This part stiffens the thin side panel of a cabinet and hangs it, with an arm outside it, on a frame upright. Take the panel's flat inner face as datum: the upright's axis is 51 mm inward, its front face 20 mm ahead of that axis, and M5 bolts come forward through it 111 mm above and below the part's middle. Three M4 screws for the arm pass through the panel, neither ahead of the upright's axis nor behind it, at the middle and 74 mm above and below. The panel's flat ends in a half circle of 75 mm radius, whose top is 210 mm above the middle. A visitor's 200 N lean acts up to 82 mm outside the upright's axis. Both sides of the cabinet use it, 600 a year.

One folded sheet can lie on the panel and also reach the front of the upright. The 2 mm aluminium angle is 44 mm wide and 406 mm long, so its top corners stop 4 mm short of the panel's curved border. A 16 mm lip stiffens it along its whole length.

Two tabs, 40 mm wide, rise from the lip to the bolts and have holes for M5 clinch nuts, since nobody can hold a loose nut behind a closed panel. The lean gives 200 × 82 = 16.4 N m, or 74 N sideways on bolts 222 mm apart. Its 100 N of weight per tab, 35 mm from the lip, causes 6.6 MPa.

The hole pattern is symmetrical about the middle, so the same rail serves left and right.

The part in CadQuery (millimetres):

```python
"""Side rail. An angle that stiffens a side panel and carries it with its arm; its tabs lie on the front of the upright.

Drawn lying down: the panel's inner face is z = 0, x runs along the rail from its middle, y points forward from the upright's axis, and z inward.
"""

import cadquery as cq

SIDE_Y = 157.5
PANEL_T = 2.5
FIELD_Y = SIDE_Y
RAIL_Z, RAIL_L, RAIL_LIP, RAIL_TAB, RAIL_EDGE = 522, 406, 16, 40, 12  # an angle behind each panel: its middle, length, lip, the width of its two tabs, their edge distance
ARM_SCREWS = [RAIL_Z + 74 * k for k in (-1, 0, 1)]  # they clamp the panel between rail and arm
FRAME_T = 2
SHOULDER_T = 3
SHEET_CORNER = 3
BEND_R = {FRAME_T: 2, SHOULDER_T: 4}
PROFILE_W = 40
UPRIGHT_Y = 104  # from the cabinet's middle to the upright's axis
TRAY_SCREW_Z = 111
CLEAR = {4: 4.5, 5: 5.5, 6: 6.6}
CLINCH = {4: (5.4, 7.9), 5: (6.4, 8.7)}  # hole, body


RAIL_FRONT, RAIL_REACH = PROFILE_W / 2 + FRAME_T, FIELD_Y - PANEL_T - UPRIGHT_Y


def rail_holes():
    return [(z - RAIL_Z, 0, CLEAR[4]) for z in ARM_SCREWS]


def rail_edge():
    """The corners of the lip and its two tabs: along the rail, and up from the panel."""
    half = [(RAIL_L / 2, RAIL_LIP), *[(TRAY_SCREW_Z + s * RAIL_TAB / 2, high) for s in (1, -1) for high in (RAIL_LIP, RAIL_REACH + RAIL_EDGE)[::s]]]
    return [*half, *[(-x, high) for x, high in half[::-1]]]


t, r = FRAME_T, BEND_R[FRAME_T]

angle = (
    cq.Workplane("YZ")
    .moveTo(-RAIL_FRONT, 0)
    .lineTo(RAIL_FRONT - r - t, 0)
    .tangentArcPoint((r + t, r + t))
    .lineTo(RAIL_FRONT, 2 * RAIL_REACH)
    .lineTo(RAIL_FRONT - t, 2 * RAIL_REACH)
    .lineTo(RAIL_FRONT - t, t + r)
    .tangentArcPoint((-r, -r))
    .lineTo(-RAIL_FRONT, t)
    .close()
    .extrude(RAIL_L, both=True)
)

front = (
    cq.Workplane("XZ")
    .polyline([(-RAIL_L / 2, -t), (RAIL_L / 2, -t), *rail_edge()])
    .close()
    .extrude(PROFILE_W, both=True)
    .edges("|Y and (not <Z)")
    .fillet(SHEET_CORNER)
)

clinch_holes = (
    cq.Workplane("XZ")
    .pushPoints([(-TRAY_SCREW_Z, RAIL_REACH), (TRAY_SCREW_Z, RAIL_REACH)])
    .circle(CLINCH[5][0] / 2)
    .extrude(PROFILE_W, both=True)
)

screw_holes = (
    cq.Workplane("XY")
    .pushPoints([hole[:2] for hole in rail_holes()])
    .circle(CLEAR[4] / 2)
    .extrude(2 * t, both=True)
)

result = (
    angle.intersect(front)
    .cut(clinch_holes)
    .edges("|Z and <Y")
    .fillet(SHEET_CORNER)
    .cut(screw_holes)
)
```
